On a robot's vacuum gripper for A5 cards, this part holds two suction cups and leads their air to the middle of the gripper; it hangs at the end of a small wrist, so every gram counts. Seen from its centre, the cups screw in from below at 47 mm to either side with G1/4 studs 8 mm long, and in the middle of its right flank it joins a 30 mm square PVC cross bar by a round spigot, Ø21.9 and 6 mm long, with an 11.8 mm air duct. Suction is 0.2 bar, each cup carries about 5 N, the joint must be airtight for good, a G1/4 plug is at hand, and 600 a year are wanted.

The bar can be its own air pipe. I saw it from 30 mm square PVC, 130 mm long: the same section as the cross bar, about half the weight of aluminium, and it can be cemented, which seals the joint without a gasket.

One 11.8 mm hole is drilled from one end and stops after 120 mm, just past the far cup. The other end stays closed, so a single G1/4 plug is enough. The cup threads are 10.5 mm deep from below. That takes the 8 mm studs and breaks into the duct, so no cross drilling is needed for them.

The socket in the flank is Ø22 and 6.3 mm deep. It leaves 0.05 mm a side for cement and 0.3 mm at the floor, so the cross bar's shoulder closes on the flank. An 11 mm hole from there meets the duct.

The long edges are rounded by 2.5 mm.

The model, in build123d:

```python
"""Left side bar."""

import math
from collections import namedtuple
from build123d import *

BAR = 30
SIDE_BAR_L = 130
CUP_Y = 47


def polar(r, angle):
    return r * math.cos(math.radians(angle)), r * math.sin(math.radians(angle))


PITCH = {2: 0.4, 2.5: 0.45, 3: 0.5, 4: 0.7, 5: 0.8, 6: 1, 8: 1.25, 13.157: 1.337, 20.955: 1.814}
G_QUARTER = 13.157
AIRWAY, SPIGOT_D, SPIGOT_L = 11.8, 22, 6
Cut = namedtuple("Cut", "kind what side level size depth spots through turn about", defaults=(((0, 0),), False, 0, "Z"))


def socket_cuts(side, level):
    """A cemented joint's socket, opened into the bar's airway."""
    return [Cut("recess", "socket", side, level, SPIGOT_D, SPIGOT_L + 0.3), Cut("drill", "cross airway", side, level, AIRWAY - 0.8, BAR / 2)]


def side_bar_cuts(hand):
    return [Cut("drill", "airway", "+Y", SIDE_BAR_L / 2, AIRWAY, SIDE_BAR_L / 2 + CUP_Y + 8), Cut("tap", "plug G1/4", "+Y", SIDE_BAR_L / 2, G_QUARTER, 10.5),
            Cut("tap", "cups G1/4", "-Z", -BAR / 2, G_QUARTER, 10.5, [(0, CUP_Y), (0, -CUP_Y)]), *socket_cuts("-X" if hand > 0 else "+X", -hand * BAR / 2)]


def outline(*corners):
    """A polygon; a third number rounds that corner."""
    turn = sum(a[0] * b[1] - a[1] * b[0] for a, b in zip(corners, corners[1:] + corners[:1]))
    with BuildSketch() as sketch:
        Polygon(*[c[:2] for c in corners[::1 if turn > 0 else -1]], align=None)
        for c in corners:
            if len(c) > 2 and c[2] > 0:
                fillet(sketch.vertices().sort_by_distance((c[0], c[1], 0))[0], c[2])
    return sketch.sketch


def window(u0, u1, v0, v1, r=0):
    return outline((u0, v0, r), (u1, v0, r), (u1, v1, r), (u0, v1, r))


def arc_slot(r, ends, width):
    start, end = ends
    with BuildSketch() as sketch:
        SlotArc(Edge.make_three_point_arc(*[polar(r, a) for a in (start, (start + end) / 2, end)]), width)
    return sketch.sketch


def prism(sketch, axis, start, end, taper=0):
    """A sketch drawn in the two other axes (X: y, z; Y: x, z; Z: x, y), extruded from start to end."""
    plane = {"X": Plane.YZ.offset(start), "Y": Plane.XZ.offset(-start), "Z": Plane.XY.offset(start)}[axis]
    way = (end - start) * (-1 if axis == "Y" else 1)
    with BuildPart() as body:
        with BuildSketch(plane):
            add(sketch)
        extrude(amount=way, taper=taper)
    return body.part


def lathe(profile):
    """A closed (r, z) profile revolved about Z."""
    with BuildPart() as body:
        with BuildSketch(Plane.XZ):
            add(outline(*profile))
        revolve(axis=Axis.Z)
    return body.part


def on(side, level, spot=(0, 0)):
    """The place of a spot on a face, with Z out of the metal."""
    point = list(spot)
    point.insert("XYZ".index(side[1]), level)
    return Location(point, {"+X": (0, 90, 0), "-X": (0, -90, 0), "+Y": (-90, 0, 0), "-Y": (90, 0, 0), "+Z": (0, 0, 0), "-Z": (180, 0, 0)}[side])


def mouths(cut):
    return [Rot(**{cut.about: cut.turn}) * on(cut.side, cut.level, spot) for spot in cut.spots]


def pilot_hole(cut):
    """Diameter and depth of the drilling under a thread or a reamed hole."""
    if cut.kind == "tap":
        return round((cut.size - PITCH[cut.size]) * 20) / 20, cut.depth + 2 * PITCH[cut.size]
    return (round(cut.size - 0.2, 1), cut.depth + 1) if cut.kind == "ream" else (cut.size, cut.depth)


def hole_tool(cut):
    r, lead = cut.size / 2, {"bore": 0.5, "ream": 0.3}.get(cut.kind, 0)
    if cut.kind == "countersink":
        return lathe([(0, 0), (r, 0), (0, -cut.depth)])
    mouth = [(0, 0), (r + lead, 0), (r, -lead)] if lead else [(0, 0), (r, 0)]
    if cut.through or cut.kind not in ("drill", "tap", "ream"):
        return lathe([*mouth, (r, -cut.depth), (0, -cut.depth)])
    d, depth = pilot_hole(cut)
    step = [(d / 2, -cut.depth), (d / 2, -depth)] if depth > cut.depth else []
    return lathe([*mouth, (r, -cut.depth), *step, (0, -depth - d / 2 * math.tan(math.radians(20)))])


def cut_outline(cut):
    with BuildSketch() as sketch:
        with Locations(*cut.spots):
            if cut.kind == "groove":
                add(arc_slot(cut.size.r, cut.size.ends, cut.size.wide))
            else:
                u, v, *corner = cut.size
                add(window(-u, u, -v, v, *corner))
    return sketch.sketch


def machine(cuts):
    """Takes a table of features out of the part that is being built."""
    for cut in cuts:
        if cut.kind in ("pocket", "flat", "groove"):
            add(prism(cut_outline(cut), cut.side[1], cut.level, cut.level - cut.depth * int(cut.side[0] + "1")), mode=Mode.SUBTRACT)
        else:
            tool = hole_tool(cut)
            with Locations(*mouths(cut)):
                add(tool, mode=Mode.SUBTRACT)


def pilot_boss(d, high):
    return lathe([(0, 0), (d / 2, 0), (d / 2, high - 0.4), (d / 2 - 0.4, high), (0, high)])


BAR_EDGE = 2.5


def suction_bar(axis, start, end, spigots, cuts):
    with BuildPart() as bar:
        add(prism(window(-BAR / 2, BAR / 2, -BAR / 2, BAR / 2, BAR_EDGE), axis, start, end))
        for sign in spigots:
            with Locations(on(sign + axis, end if sign == "+" else start)):
                add(pilot_boss(SPIGOT_D - 0.1, SPIGOT_L))
        machine(cuts)
    return bar.part


hand = -1

right = suction_bar("Y", -SIDE_BAR_L / 2, SIDE_BAR_L / 2, "", side_bar_cuts(1))

result = right if hand > 0 else mirror(right, about=Plane.YZ)
```
